On each side of a rail trolley the wheels hang from pairs of fork bars, which are steel tubes 20 mm wide and 35 high. The bars of a pair lie in one line but stop short of each other, with their inner ends 90 mm either side of the middle. This part joins them from below. Wheel lugs 30 mm wide hang under the same bars, centred 230 mm from the middle, and must stay clear. When the trolley is lifted by one end, the joint has to carry 95 N m of bending in the vertical plane. It is used outdoors, and 80 are needed a year.

The part sits under both bars and carries the bending straight across the gap. The bars' own section suits it: 20 × 35 × 2 tube in S235, standing on edge, so the sides line up for the welds. Its section modulus is about 1,700 mm³, so 95 N m gives 56 MPa.

It is 285 mm long at mid-height. The ends are sawn at 45° so that the top is the long side, 320 mm. That puts 70 mm of the top under each bar for welding and stops 55 mm short of the wheel lugs. The slope also thins the section out towards its end instead of stopping it square.

The model, in CadQuery:

```python
"""Sill."""

import math
import cadquery as cq

FORK = (20, 35, 2)
SILL_L = 285


def bar(w, h, radius, length, x):
    """Rounded rectangular bar along x, starting at x."""
    return (
        cq.Workplane("YZ", origin=(x, 0, 0))
        .rect(w, h)
        .extrude(length)
        .edges("|X")
        .fillet(radius)
    )


def tube(section, length, start=0, end=0):
    """A length of tube along x from the origin; each end is cut at its bevel."""
    w, h, wall = section
    spare = w + h
    outer = bar(w, h, 1.5 * wall, length + 2 * spare, -spare)
    inner = bar(w - 2 * wall, h - 2 * wall, 0.5 * wall, length + 2 * spare, -spare)

    # side view between the two end cuts, taller and wider than the tube
    a = h * math.tan(math.radians(start))
    b = h * math.tan(math.radians(end))
    envelope = (
        cq.Workplane("XZ")
        .polyline([(-a, -h), (length - b, -h), (length + b, h), (a, h)])
        .close()
        .extrude(w, both=True)
    )
    return outer.cut(inner).intersect(envelope)


sill = tube(FORK, SILL_L, start=-45, end=45)

result = sill
```
